- Brings the light of one status LED from a circuit board to the front of a controller. Four stand in a square of 15 mm pitch.
- Datum: the board's front face, on the LED's axis. Leave the first 1.5 mm free for the LED.
- The polycarbonate case has its inner face at 20.9 mm and is 1.8 mm thick, with a 2.6 mm hole.
- A fascia lies on the case, with a 2.7 mm hole; its front is at 23.9 mm, and the pipe should end flush with it.
- The pipe goes in from behind, before the case is fitted over the board. It must neither fall out nor give way when a finger presses on it.
- Indoor use, no other load.
- 80,000 a year.

Light has to travel 22.4 mm, from 1.5 mm before the board to the fascia's front, through a 2.6 mm hole. A moulded polycarbonate rod does this in one piece, and it can be welded to the case, which is of the same plastic. The mould is polished, since rough walls would scatter the light out of the rod. The polycarbonate is clear: a smoked tint that passes half the light through 3 mm passes only 0.5^(22.4 / 3) = 0.6% through this rod, and the lamp would look dark.

The front 3 mm are 2.5 mm in diameter, which leaves 0.05 mm all round in the case and ends flush. Behind them a flange of 4 mm diameter and 1.2 mm thickness bears on the case's inner face. It cannot pass the hole, and it offers a ring 0.7 mm wide for the ultrasonic weld, which is to hold the pipe against a finger. Flat faces do not weld reliably, so the flange's front face has a pointed ridge all round to melt first, 0.3 mm high and 0.35 mm wide at its foot, on a diameter of 3.3 mm, the middle of the ring. It is drawn as moulded. The weld spreads it over the ring in a film of at most 0.35 × 0.3 / 2 / 0.7 = 0.08 mm, so the pipe still ends flush to within 0.1 mm.

From the flange the stem tapers from 2.7 to 2.3 mm at the LED. That is about 0.6° a side, enough to draw the 18 mm stem from a two-plate mould parted at the flange.

The part in CadQuery (millimetres):

```python
"""Light pipe, of clear polycarbonate.

Z runs forward from the controller's mounting face; the board's front face, the brief's datum, is at LOGIC_TOP = 49.6.
"""

import cadquery as cq

FRONT_Z = 73.5
CASE_WALL = 1.8
FASCIA_T = 1.2
CEILING_Z = FRONT_Z - FASCIA_T - CASE_WALL
LOGIC_Z = 48
BOARD_T = 1.6
LOGIC_TOP = LOGIC_Z + BOARD_T
PIPE_FLANGE_R = 2
PIPE_FLANGE_Z = CEILING_Z - 1.2
# Pointed ridge on the flange's front face; it melts in the ultrasonic weld.
RIDGE_R = 1.65
RIDGE_W = 0.35
RIDGE_H = 0.3
LAMP_D = 2.5

r, foot = LAMP_D / 2, LOGIC_TOP + 1.5

# A profile of (radius, z) revolved about Z.
pipe = (
    cq.Workplane("XZ")
    .polyline([
        (0, foot),
        (r - 0.1, foot),
        (r + 0.1, PIPE_FLANGE_Z),
        (PIPE_FLANGE_R, PIPE_FLANGE_Z),
        (PIPE_FLANGE_R, CEILING_Z),
        (RIDGE_R + RIDGE_W / 2, CEILING_Z),
        (RIDGE_R, CEILING_Z + RIDGE_H),
        (RIDGE_R - RIDGE_W / 2, CEILING_Z),
        (r, CEILING_Z),
        (r, FRONT_Z),
        (0, FRONT_Z),
    ])
    .close()
    .revolve(360, (0, 0, 0), (0, 1, 0))
)

result = pipe
```
